- Keeps a toothed belt from running off the free end of a small pinion in a robot arm.
- Datum: the pinion's axis and its end face, which is 24.3 mm across the tooth tips and has an M4 thread in its centre.
- The belt is 12 mm wide on a 13.5 mm toothed face. Its back runs 13.9 mm from the axis.
- The pinion's teeth are cut from this end, where they run out, up to a fixed rim at the other end of the toothed face.
- The screw's head is 7.6 mm across.
- The belt only brushes the piece. The pinion turns at up to about 1,520 rpm.
- Enclosed and dry.
- 400 a year.

Because the teeth run out through the end face, a fixed flange would be in the cutter's way. The guide therefore has to be a separate disc, screwed on afterwards.

It is 29 mm across. Its edge lies 14.5 mm from the axis, 0.6 mm beyond the belt's back, so the belt cannot climb over it. The 4.5 mm hole lets the disc sit up to 0.25 mm off centre on its M4 screw, and even then it stands above the belt.

Side forces are small, so 1.5 mm stainless 304 sheet will do. The disc is laser-cut and then tumbled, because a burr would wear the belt's edge.

The model, in FreeCAD:

```python
"""Pinion rim."""

import math
import FreeCAD as App
import Part
from FreeCAD import Vector

CLEAR = {3: 3.4, 4: 4.5, 5: 5.5, 6: 6.6}

HTD_5M = dict(pitch=5, land=0.57, back=1.17, tooth=1.49, sunk=0.55, depth=2.16, root=1.56, tip=0.45, flank=6)  # ISO 13050: the belt, then the pulley's groove
SPLINE_BELT = (70, 54, 16, 12, HTD_5M)
RIM_T = 1.5
RIM_PROUD = 2.2


def pitch_r(teeth, form=HTD_5M):
    return teeth * form["pitch"] / (2 * math.pi)


def tip_d(teeth, form=HTD_5M):
    return 2 * (pitch_r(teeth, form) - form["land"])


def rim_d(teeth, form=HTD_5M):
    return round(tip_d(teeth, form) + 2 * RIM_PROUD)


rim = Part.makeCylinder(rim_d(SPLINE_BELT[2]) / 2, RIM_T)
rim = rim.cut(Part.makeCylinder(CLEAR[4] / 2, RIM_T + 2, Vector(0, 0, -1)))

result = rim
Part.show(result)
```
